Four posts hold the lid of a racing quadcopter above its electronics. Design the post, with its axis as datum and z = 0 at its lower seat.

- Below: it sits on a press nut with a 5.56 mm flange. An M3 screw stands 5.5 mm up out of the nut, and the post is run down on it by hand to lock it.
- Above: the lid's underside is at z = 23. An M3 screw enters 6 mm from the top and is tightened to 0.4 N m.
- A 14 mm camera sits midway between two posts whose axes are 20 mm apart.
- A propeller disc passes 6.0 mm from the axis.
- It has to be light, and to resist wet grass.
- 4,000 a year.

A round post can be turned from bar complete, so no tooling is needed for 4,000 a year. Aluminium 7075-T6 is light and takes a strong thread; anodising protects it from the wet.

The diameter is 5 mm. That leaves 0.5 mm on each side of the camera and 3.5 mm to the propeller disc. The wall over the M3 thread is 1 mm, or 0.85 mm under the knurl. Tightening to 0.4 N m pulls with about 0.4 / (0.2 x 0.003) = 670 N, or 65 MPa over that ring.

Each end is tapped 8 mm deep, so neither screw bottoms. A 2.5 mm bore runs right through between the threads.

Fingers need grip to run the post down, hence a diamond knurl 0.15 mm deep. It stops 2 mm short of each end, which leaves plain lands at the seats.

The model, in build123d:

```python
"""Standoff. Diamond-knurled between its lands, and tapped M3 from both ends."""

from build123d import *

M3, M3_PITCH = 3, 0.5
LEAD_IN = 0.3
STANDOFF_D, STANDOFF_L = 5, 23
STANDOFF_BORE = M3 - M3_PITCH
STANDOFF_THREAD_L = 8
STANDOFF_LAND = 2  # plain at each end of the knurl
STANDOFF_EDGE = 0.2
KNURL_TEETH, KNURL_TWIST = 16, 110  # long diamonds; degrees over the knurl's length
KNURL_DEPTH, KNURL_W = 0.15, 0.3
ON_FLOOR = (Align.CENTER, Align.CENTER, Align.MIN)

with BuildPart() as post:
    Cylinder(STANDOFF_D / 2, STANDOFF_L, align=ON_FLOOR)
    chamfer(post.edges().filter_by(GeomType.CIRCLE), STANDOFF_EDGE)
    Hole(STANDOFF_BORE / 2)
    with Locations(Location((0, 0, STANDOFF_L)), Rotation(180, 0, 0)):
        CounterSinkHole(M3 / 2, M3 / 2 + LEAD_IN, STANDOFF_THREAD_L, 90)
    with BuildSketch(mode=Mode.PRIVATE) as groove:
        Polygon((STANDOFF_D / 2 - KNURL_DEPTH, 0), (STANDOFF_D / 2 + KNURL_DEPTH, -KNURL_W), (STANDOFF_D / 2 + KNURL_DEPTH, KNURL_W), align=None)
    for hand in (1, -1):
        helix = Solid.extrude_linear_with_rotation(groove.sketch.face(), (0, 0, 0), (0, 0, STANDOFF_L - 2 * STANDOFF_LAND), hand * KNURL_TWIST)
        with PolarLocations(0, KNURL_TEETH, start_angle=hand * 90 / KNURL_TEETH):
            add(Pos(Z=STANDOFF_LAND) * helix, mode=Mode.SUBTRACT)

result = post.part
```
